The wheel carrier of a robot's suspension is needed 1,200 times a year, for left and right, front and rear. Its datum is where steering axis and wheel axle cross. Spherical joints with 22 mm wide balls and M12 screws, 40 mm long, are centred 50 mm above and below. A steering link's ball, 20 mm wide with an 8 mm bore, is centred 75 mm ahead, 25 mm outboard and 16 mm below. Two 20 × 42 × 12 mm bearings, 4 mm apart, start 14 mm outboard; a 32 mm ring nut turns just inboard of them. The hub's flange begins at 49 mm outboard, and the wheel's rim at 37 mm, from a radius of 83 mm. Bumps push the tyre up with 1,160 N, 60 mm outboard, and the link can pull with 1,200 N. It is wet and gritty.

One shape can serve every corner if it is symmetrical about the steering arm's plane, so I make it so and turn it over for the other side. It is milled from 6061-T6 and anodised.

A 58 mm barrel holds both bearings in one bore, between a shoulder and a circlip groove. The shoulder's 37 mm opening clears the ring nut. Two ears end 39 mm above and below the axle, where the balls seat. They are 18 mm thick, so the M12 screws get 18 mm of thread in aluminium.

The steering arm is 12 mm thick and 24 mm deep, and stops at 35 mm outboard, 2 mm short of the rim. With 1,200 N on a 46 mm lever it sees about 48 MPa in bending. Fillets of 8.5 mm lead arm and ears into the barrel.

CAD program (build123d, mm):

```python
"""Upright."""

import math
from build123d import *

TYRE_D = 324
WHEELBASE = 710
AXLE_Z = TYRE_D / 2
X, Y, Z = Vector(1, 0, 0), Vector(0, 1, 0), Vector(0, 0, 1)
ON = (Align.CENTER, Align.CENTER, Align.MIN)
UNDER = (Align.CENTER, Align.CENTER, Align.MAX)
PIVOT_Z = (112, 212)
LINK_AHEAD, LINK_EAR_T = 75, 12  # tie rods and toe links lie so far ahead of their axle
KINGPIN_X = 240
ROD_END = {12: (22.23, 16, 32, 12, 54, 33), 8: (15.88, 12, 22, 9, 36, 16)}
BALL_COLLAR = {12: 3, 8: 4}
BEARING = (20, 42, 12, 27)  # 7004-B-2RS, a pair back to back: bore, outside, width, inner ring
UPRIGHT_BORE = BEARING[1] - 0.02  # N7
UPRIGHT_BACK, UPRIGHT_FACE, BARREL_D, BARREL_END_D, SHOULDER_D = 11, 48, 58, 56, 37
BEARING_Z = 14
BEARING_GAP = 4
BEARING_END = BEARING_Z + 2 * BEARING[2] + BEARING_GAP
CIRCLIP_GROOVE_D = 44.5
CIRCLIP_GROOVE_W = 1.85
EAR_W, EAR_T, ARM_FRONT, UPRIGHT_FILLET = 24, 18, 35, 8.5
EAR_OUT = AXLE_Z - PIVOT_Z[0] - ROD_END[12][1] / 2 - BALL_COLLAR[12]
LINK_OUT = round(LINK_AHEAD * KINGPIN_X / WHEELBASE)  # the steering arms aim at the middle of the rear axle
LINK_HOLE = 8.2


def place(at, z=Z, x=None):
    """The location at a point whose z and x axes lie along the given ways."""
    return Location(Plane(origin=at, z_dir=z, x_dir=x if x is not None else Y if abs(Vector(z).X) > 0.9 else X))


def outline(corners, plane=Plane.XY):
    """A sketch of one polygon. A third number at a corner is its radius."""
    with BuildSketch(plane) as sketch:
        with BuildLine():
            Polyline(*[c[:2] for c in corners], close=True)
        make_face()
        for u, v, radius in (c for c in corners if len(c) == 3):
            fillet(sketch.vertices().sort_by_distance((u, v, 0))[0], radius)
    return sketch.sketch


def half_section(corners):
    """The sketch to revolve about z, from (radius, z) corners."""
    return outline(corners, Plane.XZ)


def upright_outline():
    """Seen along the axle: the barrel, the steering arm toward -x and the ears for the ball joints along y."""
    with BuildSketch() as shape:
        Circle(BARREL_D / 2)
        Rectangle(LINK_AHEAD + 10, LINK_EAR_T, align=(Align.MAX, Align.CENTER))
        Rectangle(EAR_W, 2 * EAR_OUT)
        fillet([v for v in shape.vertices() if abs(math.hypot(v.X, v.Y) - BARREL_D / 2) < 0.01 and abs(v.Y) > 1], UPRIGHT_FILLET)
    return shape.sketch


with BuildPart() as upright:
    extrude(Plane.XY.offset(UPRIGHT_BACK) * upright_outline(), ARM_FRONT - UPRIGHT_BACK)
    with Locations((0, 0, ARM_FRONT)):
        Cylinder(BARREL_END_D / 2, UPRIGHT_FACE - ARM_FRONT, align=ON)
    with Locations((0, 0, UPRIGHT_BACK)), GridLocations(0, 2 * EAR_OUT - EAR_T, 1, 2):
        Box(EAR_W, EAR_T, UPRIGHT_BACK + EAR_W / 2, align=UNDER)
    seat, slot = UPRIGHT_BORE / 2, CIRCLIP_GROOVE_D / 2
    revolve(half_section([(0, UPRIGHT_BACK), (SHOULDER_D / 2, UPRIGHT_BACK), (SHOULDER_D / 2, BEARING_Z), (seat, BEARING_Z), (seat, BEARING_END),
                          (slot, BEARING_END), (slot, BEARING_END + CIRCLIP_GROOVE_W), (seat, BEARING_END + CIRCLIP_GROOVE_W),
                          (seat, UPRIGHT_FACE - 0.5), (seat + 0.5, UPRIGHT_FACE), (0, UPRIGHT_FACE)]), Axis.Z, mode=Mode.SUBTRACT)
    with Locations(place((0, 0, 0), Y)):
        Hole(12 / 2)
    with Locations(place((-LINK_AHEAD, 0, LINK_OUT), Y)):
        Hole(LINK_HOLE / 2)

result = upright.part
```
